This body holds the jaw of a drone's cargo hook. Datum: centre of the load cell's lower face; x right, y back, z up.

- Load cell: M6 threads at x = ±9, y = 0.
- Jaw: 30 wide, on a 6 mm dowel, 40 long, along x at y 18, z -30. Its hub has radius 7. It reaches from y -4 to 63 and down to z -50; its tail's top is at z -43 from y 30 back.
- The jaw opens 45 degrees, tail up, and stops there. Shut, it may go 1 degree past level.
- Sling ball: 22 mm, centre at y 0, z -42, in a jaw seat open to the front. The body keeps it in, and must let it fall freely as the jaw opens.
- Sear: 8 mm rod along x from the right at y 58, z -39, in a 10 mm bush 12 long. Its knob stops on the body at x 28.
- Jaw spring: one fixed leg, 1.1 mm wire, pointing up at x 4.5, y 22.
- Sling load 1,000 N; up to 540 N on the sear. Outdoors. 100 a year.

The pivot carries the sling's pull plus the sear's, 1,540 N, and the holes must stay in line. So I mill one block of 7075, 42 x 90 x 50 mm without its bosses, and at 100 a year need no tooling.

A slot 30.4 wide takes the jaw and leaves cheeks of 5.8. The dowel lies in 4.8 of each and bears with 27 MPa. The slot's corners have a radius of 7.1, so a 14 mm cutter reaches the bottom. Its front wall stands at y -11.4, 0.4 ahead of the ball, and is smooth all the way down, so the ball can't hang up.

A 10 mm bridge on top takes the two M6 screws from inside the slot. It ends at y 56.4, and that edge stops the open tail at 45 degrees. A second dowel above the jaw's nose stops it 1 degree past shut. A boss brings the sear's bore out to x 28, as seat for the knob and length for the bush. The stop dowel's hole has a boss too. A 3 mm hole takes the spring's leg.

The model, in OpenSCAD:

```openscad
// Hook body. Its smooth front wall keeps the lug's ball in the jaw, and has no edge that it could hang on.

$fn = 96;
eps = 0.01;

DOWEL_D = 6;
DOWEL_PRESS = 0.03;  // ISO 8734; its holes are reamed under size
BUSH_T = 1;  // wall and flange of a composite bush
CLEAR_M6 = 6.6;  // ISO 273, medium
CELL_SCREW_X = 9;
HOOK_W = 42;
HOOK_Y = [-22, 68];
HOOK_DEPTH = 50;
HOOK_BRIDGE = 10;
HOOK_BEVEL = 14;
HOOK_ROUND = 4;
STOP_BOSS_D = 14;
JAW_W = 30;
JAW_PIVOT = [18, -30];
JAW_BOSS = 7;
JAW_TAIL = [30, 63];
JAW_PLAY = 0.2;
JAW_SHUT = -1;
JAW_OPEN = 45;  // open, the seat's roof stands over the rising ball; pushed up past its rest, it lets the sear snap in
JAW_SPRING_D = 9;
JAW_SPRING_TURNS = 7.5;
JAW_SPRING_PITCH = 1.2;
JAW_SPRING_HOLE = 3;
BALL_D = 22;
BALL_PLAY = 0.2;
SEAR_D = 8;
SEAR_Y = 58;
SEAR_Z = -39;
SEAR_BOSS = [18, 7];

function turned(v, a) = [v[0] * cos(a) - v[1] * sin(a), v[0] * sin(a) + v[1] * cos(a)];

TAIL_TOP = SEAR_Z - SEAR_D / 2;
SEAT_R = BALL_D / 2 + BALL_PLAY;
STOP_PIN = JAW_PIVOT + turned([-JAW_PIVOT[0], JAW_BOSS + DOWEL_D / 2], JAW_SHUT);
OPEN_TAIL = JAW_PIVOT + turned([JAW_TAIL[0], TAIL_TOP] - JAW_PIVOT, JAW_OPEN);
BRIDGE_END = OPEN_TAIL[0] + (-HOOK_BRIDGE - OPEN_TAIL[1]) / tan(JAW_OPEN);  // its edge stops the open jaw's tail
HOOK_SLOT = JAW_W / 2 + JAW_PLAY;
HOOK_WALL = -SEAT_R - BALL_PLAY;
HOOK_FILLET = 7.1;
BOSS_FACE = HOOK_W / 2 + SEAR_BOSS[1];
JAW_SPRING_L = JAW_SPRING_TURNS * JAW_SPRING_PITCH;

front = HOOK_Y[0];
rear = HOOK_Y[1];

// A box between two values along each axis.
module block(x, y, z) {
    translate([x[0], y[0], z[0]])
        cube([x[1] - x[0], y[1] - y[0], z[1] - z[0]]);
}

// A boss on the side wall, at [y, z].
module boss(at, d, length) {
    translate([HOOK_W / 2 - eps, at[0], at[1]])
        rotate([0, 90, 0])
            cylinder(d = d, h = length + eps);
}

// A hole down through the bridge, at [x, y].
module drill(at, d) {
    translate([at[0], at[1], -HOOK_BRIDGE - eps])
        cylinder(d = d, h = HOOK_BRIDGE + 2 * eps);
}

// A reamed hole along -x from the face at x, with a chamfered mouth.
module ream(x, at, d, depth) {
    translate([x, at[0], at[1]])
        rotate([0, -90, 0])
            translate([0, 0, -eps]) {
                cylinder(d = d, h = depth + 2 * eps);
                cylinder(r1 = d / 2 + 0.3 + eps, r2 = d / 2 - 0.2, h = 0.5 + eps);
            }
}

// The side view; the top edge stays sharp, so it is cut after the rounding.
module side() {
    difference() {
        offset(r = HOOK_ROUND) offset(delta = -HOOK_ROUND)
            polygon([
                [front, HOOK_BEVEL],
                [front, -20],
                [front + 5, -HOOK_DEPTH],
                [rear, -HOOK_DEPTH],
                [rear, -HOOK_BEVEL],
                [rear - 2 * HOOK_BEVEL, HOOK_BEVEL]
            ]);
        translate([front - 1, 0])
            square([rear - front + 2, HOOK_BEVEL + 1]);
    }
}

// The jaw's slot under the bridge, open to the rear and below.
module slot() {
    translate([0, 0, -HOOK_DEPTH - 1])
        hull() {
            for (x = [-1, 1] * (HOOK_SLOT - HOOK_FILLET))
                translate([x, HOOK_WALL + HOOK_FILLET, 0])
                    cylinder(r = HOOK_FILLET, h = HOOK_DEPTH + 1 - HOOK_BRIDGE);
            block([-HOOK_SLOT, HOOK_SLOT], [rear, rear + 1], [0, HOOK_DEPTH + 1 - HOOK_BRIDGE]);
        }
}

difference() {
    union() {
        rotate([90, 0, 90])
            linear_extrude(HOOK_W, center = true)
                side();
        boss([SEAR_Y, SEAR_Z], SEAR_BOSS[0], SEAR_BOSS[1]);
        boss(STOP_PIN, STOP_BOSS_D, SEAR_BOSS[1]);
    }
    slot();
    block([-HOOK_SLOT, HOOK_SLOT], [BRIDGE_END, rear + 1], [-HOOK_BRIDGE - eps, 1]);

    for (x = [-CELL_SCREW_X, CELL_SCREW_X])
        drill([x, 0], CLEAR_M6);
    drill([JAW_SPRING_L / 2, JAW_PIVOT[0] + (JAW_SPRING_D - JAW_SPRING_HOLE) / 2], JAW_SPRING_HOLE);

    ream(HOOK_W / 2, JAW_PIVOT, DOWEL_D - DOWEL_PRESS, HOOK_W);
    ream(BOSS_FACE, STOP_PIN, DOWEL_D - DOWEL_PRESS, BOSS_FACE + HOOK_W / 2);
    ream(BOSS_FACE, [SEAR_Y, SEAR_Z], SEAR_D + 2 * BUSH_T, BOSS_FACE - HOOK_SLOT);
}
```
